In a quadcopter's three-axis camera gimbal, this link hangs from the yaw motor and carries the roll motor behind the camera. Datum: the camera's centre, where the axes cross; y aft, z up, mm.

- Yaw motor stands on a face at z = 28; roll motor on one at y = 34.5, facing forward. Both: 18 across, 6 pilot, three M2 on an 11 circle, 4.5 hollow shaft. M2 × 4 screws.
- The roll motor's own leads leave its face 5.8 above its axis.
- The camera sweeps up to z = 21.
- A snap cap, 19 across, closes the link behind each motor. It stands 1 proud; its barbs, 16.6 across, catch 0.75 to 2.15 deep.
- Five thin leads, the thickest 1.2, come down the yaw shaft with plugs already fitted. Two end at the roll motor; three go on through its shaft.
- Yaw must stop near 140° each way, on a fixed lug at x = 5.2, y = −11.5, hanging to z = 32.5; it lies 10.5 to 15 from the yaw axis and spans 68.6° round it. Roll must stop near 35°, on the roll yoke's 11 high bar.
- Rotors shake it at 60 to 120 Hz.
- 200 a year.

Vibration rules here, since motors of 18 mm put little torque into the link. I mill an L in one piece from 6061: bar 15 mm wide and 5.5 thick, with a 7 mm radius inside the bend. I expect its first resonance well above 120 Hz, to be tested. The underside at z = 22.5 clears the camera by 1.5 mm; the snap cap stands 1 mm below it and clears by only 0.5 mm.

Each motor sits on a 1.8 mm floor with a 6 mm pilot hole, so an M2 × 4 screw enters it by 2.2 mm. Behind the floor, a 15.6 mm recess takes screw heads and leads, and a groove in it holds a snap cap.

Leads with plugs can't be threaded through a drilled hole, so a channel 5 mm wide and 3.7 deep runs open along the outside from recess to recess.

For the stops, 2.48 mm holes take 2.5 mm press-in pins. One lies opposite the lug, 12.6 mm from the yaw axis. Two stand above the roll axis, and the rear pad grows to 24 × 26 mm to hold them.

The model, in CadQuery:

```python
"""Yaw arm."""

import math
import cadquery as cq

CLEAR = {2: 2.4, 2.5: 2.8, 3: 3.3}
GM_H = 7.5
GM_PCD = 11
GM_PILOT = 6
GM_LEADS_X = -5.8
GM_LEADS_D = 3.6
PAD_D, PAD_T, PAD_FLOOR, PAD_ROOM, PAD_BLEND = 19, 5.5, 1.8, 15.6, 4.2
CHANNEL_W, CHANNEL_DEPTH, CHANNEL_END, CHANNEL_RUN = 5, PAD_T - PAD_FLOOR, 7, (10, 7)  # open along the outside of the link, from pad to pad
CLIP_Z = (0.75, 2.15)
CLIP_BARB = 0.5
CLIP_ROOM = 2.4
CLIP_LIP, CLIP_GROOVE_D = CLIP_Z[0] + 0.05, PAD_ROOM + 2 * CLIP_BARB + 0.3
STOP_PIN_D, PIN_SEAT = 2.5, 2.48
YAW_PIN = (-5.2, 11.5)
CAMERA_FLAT = 14
YOKE_IN = CAMERA_FLAT + GM_H
YOKE_OUT = YOKE_IN + PAD_T
YOKE_H = 11
ARM_BACK = YOKE_OUT + GM_H
ARM_UNDER, ARM_W, ARM_BEND = 22.5, 15, 7
ARM_TOP, ARM_REAR = ARM_UNDER + PAD_T, ARM_BACK + PAD_T
POD, POD_Z, POD_CORNER = (24, 26), 2.5, 6
ROLL_STOP = 35
ROLL_PIN_X = 6.5
ROLL_PIN_Z = ((YOKE_H + STOP_PIN_D) / 2 + ROLL_PIN_X * math.sin(math.radians(ROLL_STOP))) / math.cos(math.radians(ROLL_STOP))


def motor_holes(body, face, stator):
    """The pilot and three screw holes of a gimbal motor that stands on this face, and a stator's lead hole; one screw lies along its x."""
    holes = (
        cq.Workplane(face)
        .circle(GM_PILOT / 2)
        .polarArray(GM_PCD / 2, 0, 360, 3)
        .circle(CLEAR[2] / 2)
    )
    if stator:
        holes = holes.pushPoints([(GM_LEADS_X, 0)]).circle(GM_LEADS_D / 2)
    return body.cut(holes.extrude(-PAD_FLOOR))


def cap_seat(body, face, depth):
    """Hollows a pad from its back, with the groove that its cap snaps into."""
    room = cq.Workplane(face).workplane(offset=-PAD_T).circle(PAD_ROOM / 2).extrude(depth)
    groove = (
        cq.Workplane(face)
        .workplane(offset=CLIP_LIP - PAD_T)
        .circle(CLIP_GROOVE_D / 2)
        .extrude(CLIP_ROOM - CLIP_LIP)
    )
    return body.cut(room).cut(groove)


def motor_pad(body, face, stator):
    """Hollows a pad behind the face that carries a motor: room for screw heads and leads."""
    return motor_holes(cap_seat(body, face, PAD_T - PAD_FLOOR), face, stator)


YAW_ROTOR = cq.Plane((0, 0, ARM_TOP), (0, -1, 0), (0, 0, 1))
ROLL_STATOR = cq.Plane((0, ARM_BACK, 0), (0, 0, -1), (0, -1, 0))
BEND_Y, BEND_Z = ARM_BACK - ARM_BEND, ARM_UNDER - ARM_BEND  # centre of the bend
LEG_T = ARM_BEND + PAD_T + 1


def channel():
    """The link's cable channel, with round ends."""
    y, z = CHANNEL_RUN
    floor_y, floor_z = ARM_REAR - CHANNEL_DEPTH, ARM_TOP - CHANNEL_DEPTH
    out_y, out_z = floor_y + 2 * CHANNEL_END, floor_z + 2 * CHANNEL_END
    return (
        cq.Workplane("YZ")
        .moveTo(y, floor_z)
        .lineTo(BEND_Y, floor_z)
        .tangentArcPoint((floor_y, BEND_Z), relative=False)
        .lineTo(floor_y, z)
        .threePointArc((floor_y + CHANNEL_END, z - CHANNEL_END), (out_y, z))
        .lineTo(out_y, BEND_Z)
        .tangentArcPoint((BEND_Y, out_z), relative=False)
        .lineTo(y, out_z)
        .threePointArc((y - CHANNEL_END, floor_z + CHANNEL_END), (y, floor_z))
        .close()
        .extrude(CHANNEL_W / 2, both=True)
    )


def arm_side():
    front, low = -PAD_D / 2 - 0.5, POD_Z - POD[1] / 2 - 0.5
    return (
        cq.Workplane("YZ")
        .moveTo(front, ARM_UNDER)
        .lineTo(BEND_Y, ARM_UNDER)
        .tangentArcPoint((ARM_BACK, BEND_Z), relative=False)
        .lineTo(ARM_BACK, low)
        .lineTo(ARM_REAR, low)
        .lineTo(ARM_REAR, BEND_Z)
        .tangentArcPoint((BEND_Y, ARM_TOP), relative=False)
        .lineTo(front, ARM_TOP)
        .close()
        .extrude(POD[0], both=True)
    )


def arm_plan():
    """The round pad, blended into the bar that leaves it along y."""
    length = ARM_REAR + 1
    base = cq.Workplane("XY", origin=(0, 0, BEND_Z))
    bar = base.center(0, length / 2).rect(ARM_W, length).extrude(LEG_T)
    return (
        cq.Workplane("XY", origin=(0, 0, BEND_Z))
        .circle(PAD_D / 2)
        .extrude(LEG_T)
        .union(bar)
        .edges("|Z")
        .filter(lambda e: abs(abs(e.Center().x) - ARM_W / 2) < 0.01 and e.Center().y < ARM_REAR)
        .fillet(PAD_BLEND)
    )


def arm_rear():
    """The pod, blended into the bar that leaves it along z."""
    length = ARM_TOP + 1
    base = cq.Workplane("XZ", origin=(0, ARM_REAR + 1, 0))
    bar = base.center(0, length / 2).rect(ARM_W, length).extrude(LEG_T)
    return (
        cq.Workplane("XZ", origin=(0, ARM_REAR + 1, 0))
        .center(0, POD_Z)
        .rect(*POD)
        .extrude(LEG_T)
        .edges("|Y")
        .fillet(POD_CORNER)
        .union(bar)
        .edges("|Y")
        .filter(lambda e: abs(abs(e.Center().x) - ARM_W / 2) < 0.01 and e.Center().z < ARM_TOP)
        .fillet(PAD_BLEND)
    )


arm = arm_plan().union(arm_rear()).intersect(arm_side())
arm = motor_pad(arm, YAW_ROTOR, False)
arm = motor_pad(arm, ROLL_STATOR, True)
arm = arm.cut(channel())

yaw_pin = cq.Workplane("XY", origin=(*YAW_PIN, ARM_TOP)).circle(PIN_SEAT / 2).extrude(-PAD_T)
roll_pins = (
    cq.Workplane("XZ", origin=(0, ARM_BACK, 0))
    .pushPoints([(s * ROLL_PIN_X, ROLL_PIN_Z) for s in (-1, 1)])
    .circle(PIN_SEAT / 2)
    .extrude(-PAD_T)
)
result = arm.cut(yaw_pin).cut(roll_pins)
```
